Tub of a pipette tip box, carrying a removable rack plate and a hinged lid. Millimetres from the centre of the bench face: x lengthwise, y rearward, z up.

- Plate: skirt 117.4 × 78.4 at z 43, ribs above x 0 and y 0. Two end hooks, 22 wide, tops at z 49.7, spring outward to x ±59.6 if free; hold them down until pinched inward.
- 96 tips, pitch 9, points at z 6.
- Lid ears: inner faces x ±61.4, 1.4 thick, 3.9 holes at y 38.1, z 41, with 2.4 throats opening downward when shut. Fit at 45° open; retain when shut and at 120°.
- Lid stops land at z 52. Latch window: 17 wide, z 50.6 to 52.1, sill edge at y −41.55.
- 160 N along twelve tips; plate sag under 0.5.
- Dust-tight walls, 121 °C autoclaving, ethanol. 500,000 yearly.

The plate is too wide to span the tub under 160 N, so two crossed partitions rise to z 43 under its ribs, and eight wall ribs carry its skirt. All are 0.8 mm at the top with 0.5° of draft, and the partitions pass between the tips.

I injection mould it in polypropylene, which takes the heat and ethanol. Walls are 1.3 mm with 1.5° of draft. Openings for the hooks would admit dust, so a lip inside each end rim holds them. It is 0.25 mm deep, shallow enough to strip off the core.

The pivot pins are 3.6 mm with flats 2.6 mm apart, turned so that the 2.4 mm throats snap over them only at 45°. They need side cores. A bead 1.5 mm proud of the front rim overlaps the latch sill by 0.95 mm; its sloped underside lets it cam free. The middle of the floor is raised 1 mm, which keeps the gate's scar off the bench.

The model, in CadQuery:

```python
"""Base."""

from math import radians, tan
import cadquery as cq

PITCH = 9
RIB = 0.8
RIB_DRAFT = 0.5
STRIP = 0.25                                      # lips only as deep as strips off a core
FLANK = 65                                        # undersides of lips and bead, in degrees from the wall
BASE_L, BASE_W, BASE_H = 121, 82, 52              # at the rim
BASE_WALL, BASE_DRAFT, BASE_R, FLOOR_R = 1.3, 1.5, 2, 1.7
HORN_H, HORN_L, HORN_W = 3.5, 9, 5.5              # raised rear corners
PANEL_L, PANEL_W, PANEL_RISE, PANEL_SLOPE = 102, 64, 1, 30
SIDE_RIB_X, END_RIB_Y, RIB_REACH = 5 * PITCH, 3 * PITCH, 5.5
FLOOR_RIB_X, FLOOR_RIB_H = 3 * PITCH, 7
LIP_W, LIP_H, LIP_LAND = 24, 1.5, 0.6             # inside the rim at each end, over the deck's hooks
SPOT_D, SPOT_ANGLE = 3.5, 118                     # where the sprue is cut away under the floor
LID_L = 125.4
LID_W = 86.8
LID_WALL = 1.4
LID_LAP = 5
LID_SET = 0.2                                     # behind the base's middle when shut
PIN_D, PIN_DROP, PIN_PROUD, PIN_PLAY = 3.6, 6, 0.6, 0.3
BOSS_D, PIN_CORE, PIN_CHAMFER = 4.6, 1.2, 0.3
PIN_FLATS, LID_FIT = 2.6, 45                      # the forks pass the pins only with the lid this far open
EAR_W = 11
BEAD_W, BEAD, BEAD_H, BEAD_EDGE = 16, 1.5, 0.9, 0.4   # outside the base's front rim
DECK_H = 9
DECK_Z = BASE_H - DECK_H
SHUT_Z = BASE_H - LID_LAP
EAR_Y = LID_W / 2 - EAR_W / 2
PIN_Y, PIN_Z = EAR_Y + LID_SET, SHUT_Z - PIN_DROP
SPOT_DEPTH = SPOT_D / 2 / tan(radians(SPOT_ANGLE / 2))


def lean(height, degrees):
    return height * tan(radians(degrees))


def inset(z):
    """How far the base's walls stand inside its rim at height z."""
    return lean(BASE_H - z, BASE_DRAFT)


def facing_down(z):
    return cq.Workplane(cq.Plane(origin=(0, 0, z), xDir=(1, 0, 0), normal=(0, 0, -1)))


def base_form(wall=0):
    """The drafted block of the base, up to the top of its horns, less a wall."""
    top = BASE_H + HORN_H
    return (
        facing_down(top)
        .rect(BASE_L - 2 * (inset(top) + wall), BASE_W - 2 * (inset(top) + wall))
        .extrude(top - wall, taper=BASE_DRAFT)
        .edges("not (<Z or >Z)").fillet(BASE_R - wall)
        .edges("<Z").fillet(FLOOR_R - wall)
    )


room = base_form(BASE_WALL)
base = base_form().cut(room)

# Rim, with a horn left at each rear corner
foot, top = BASE_W / 2 - HORN_L, BASE_H + HORN_H
base = base.cut(
    cq.Workplane("YZ")
    .polyline([(-BASE_W, BASE_H), (foot, BASE_H), (foot + HORN_H, top), (-BASE_W, top)])
    .close()
    .extrude(BASE_L, both=True)
)
base = base.cut(
    facing_down(top).rect(BASE_L - 2 * HORN_W, 2 * BASE_W).extrude(HORN_H, taper=BASE_DRAFT)
)

# Raised floor panel, which keeps the gate's scar off the bench
panel = (
    cq.Sketch()
    .rect(PANEL_L + 2 * BASE_WALL, PANEL_W + 2 * BASE_WALL)
    .vertices().fillet(BASE_R + BASE_WALL)
)
recess = cq.Sketch().rect(PANEL_L, PANEL_W).vertices().fillet(BASE_R)
base = base.union(
    cq.Workplane("XY", origin=(0, 0, BASE_WALL))
    .placeSketch(panel)
    .extrude(PANEL_RISE, taper=PANEL_SLOPE)
)
base = base.cut(cq.Workplane("XY").placeSketch(recess).extrude(PANEL_RISE, taper=PANEL_SLOPE))

root = RIB + 2 * lean(DECK_Z, RIB_DRAFT)
ribs = (
    cq.Workplane("XY")
    .placeSketch(cq.Sketch().rect(BASE_L, root).rect(root, BASE_W).clean())
    .extrude(DECK_Z, taper=RIB_DRAFT)
    .rarray(2 * SIDE_RIB_X, BASE_W - RIB_REACH, 2, 2)
    .rect(root, RIB_REACH)
    .extrude(DECK_Z, taper=RIB_DRAFT)
    .rarray(BASE_L - RIB_REACH, 2 * END_RIB_Y, 2, 2)
    .rect(RIB_REACH, root)
    .extrude(DECK_Z, taper=RIB_DRAFT)
    .rarray(2 * FLOOR_RIB_X, 1, 2, 1)
    .rect(RIB + 2 * lean(FLOOR_RIB_H, RIB_DRAFT), BASE_W)
    .extrude(FLOOR_RIB_H, taper=RIB_DRAFT)
    .intersect(room)
)
base = base.union(ribs)

# On each end wall a cored pivot pin with two flats, and a lip for the deck's hook
inside = BASE_L / 2 - BASE_WALL
pin = (
    cq.Workplane("YZ", origin=(inside, PIN_Y, PIN_Z))
    .transformed(rotate=(0, 0, -LID_FIT))
    .placeSketch(cq.Sketch().circle(PIN_D / 2).rect(PIN_FLATS, 2 * PIN_D, mode="i"))
    .extrude(LID_L / 2 + PIN_PROUD - inside)
    .faces(">X").edges().chamfer(PIN_CHAMFER)
)
boss = (
    cq.Workplane("YZ", origin=(inside, PIN_Y, PIN_Z))
    .circle(BOSS_D / 2)
    .extrude(LID_L / 2 - LID_WALL - PIN_PLAY - inside)
)
core = (
    cq.Workplane("YZ", origin=(BASE_L / 2 - inset(PIN_Z), PIN_Y, PIN_Z))
    .circle(PIN_CORE / 2)
    .extrude(LID_L)
)
under = BASE_H - LIP_H
crest = inside - inset(under) - STRIP
lip = (
    cq.Workplane("XZ")
    .polyline([(inside, BASE_H), (crest, under + LIP_LAND), (crest, under),
               (inside, under - (inside - crest) / lean(1, FLANK))])
    .close()
    .extrude(LIP_W / 2, both=True)
)
ends = pin.union(boss).cut(core).union(lip).mirror("YZ", union=True)
base = base.union(ends)

# Bead that latches the lid
root, crest = (BASE_WALL - BASE_W) / 2, -BASE_W / 2 - BEAD
base = base.union(
    cq.Workplane("YZ")
    .polyline([(root, BASE_H - BEAD_H - (root - crest) / lean(1, FLANK)), (root, BASE_H),
               (crest + BEAD_EDGE, BASE_H), (crest, BASE_H - BEAD_EDGE), (crest, BASE_H - BEAD_H)])
    .close()
    .extrude(BEAD_W / 2, both=True)
)

# Gate spot
base = base.cut(
    cq.Workplane("XZ", origin=(0, 0, PANEL_RISE))
    .polyline([(0, 0), (SPOT_D / 2, 0), (0, SPOT_DEPTH)])
    .close()
    .revolve(360, (0, 0, 0), (0, 1, 0))
)

result = base
```
